The free end of a vacuum robot's main brush needs a plug that closes the brush tube and carries its bearing. Zero is the tube's end face, positive into the tube.

The tube is ABS, 24 mm outside, with a bore of 20.8 mm at the mouth that narrows by 0.6 degrees a side. The bearing is 4 x 9 x 4 mm, and its outer face must lie at -1.5. Its inner ring sits on a fixed pin, and its outer ring turns with the brush at about 1,030 rpm. A fixed end cap, 22 mm across, faces the plug at -1.9.

Should the robot ground on its brush, this end takes 27 N. Hair and grit are always about, and the plug must never work loose. Build rate: 300,000 a year.

The plug has to stay in an ABS tube for life, so it is ABS as well and is welded in. Injection moulding suits the volume and the stepped shape.

A 24 mm flange, 1.5 mm thick, covers the tube's end and leaves 0.4 mm to the fixed cap, a narrow gap for hair. Behind it a 6 mm spigot starts at 20.76 mm and tapers with the bore, so it centres itself with 0.04 mm of play.

The bearing goes in from outside against a shoulder at 2.5 mm, flush with the flange. The seat grips at 8.94 mm over 2.9 mm of length, and a wider mouth leads the bearing in. At 27 N the seat bears 27 / (9 x 2.9) = 1 MPa. A 7.4 mm hole behind keeps the shoulder off the inner ring. A ring-shaped recess from the back leaves walls of about 1.8 mm round the seat and under the spigot, so the seat does not sink out of round.

CAD program (CadQuery, mm):

```python
"""Brush plug."""

import math

import cadquery as cq

DRAFT = 0.6
PRESS = 0.06
CORE_R = 12
CORE_BORE = 20.8


def drawn(d, start, end, draft=DRAFT):
    """Radius at end of a wall with draft: true to size at start, and narrowing toward end."""
    return d / 2 - abs(end - start) * math.tan(math.radians(draft))


outer = CORE_BORE - 0.04
deep = 6

# Grips a bearing or bush over its first 3 mm; the rest is its lead-in.
floor, mouth = 2.5, -1.5
grip = floor - 2.9
seat = [
    (drawn(9 + 0.3, grip, mouth, -1), mouth),
    ((9 + 0.3) / 2, grip),
    ((9 - PRESS) / 2, grip),
    ((9 - PRESS) / 2, floor),
]

# Half section, from the top bore round to the flange
profile = seat + [
    (drawn(7.4, deep, floor), floor),
    (7.4 / 2, deep),
    (12.6 / 2, deep),
    (drawn(12.6, deep, 0.3, -DRAFT), 0.3),
    (drawn(outer - 3.6, deep, 0.3), 0.3),
    ((outer - 3.6) / 2, deep),
    (drawn(outer, 0, deep), deep),
    (outer / 2, 0),
    (CORE_R, 0),
    (CORE_R, -1.5),
]

result = (
    cq.Workplane("XZ")
    .polyline(profile)
    .close()
    .revolve(360, (0, 0, 0), (0, 1, 0))
)
```
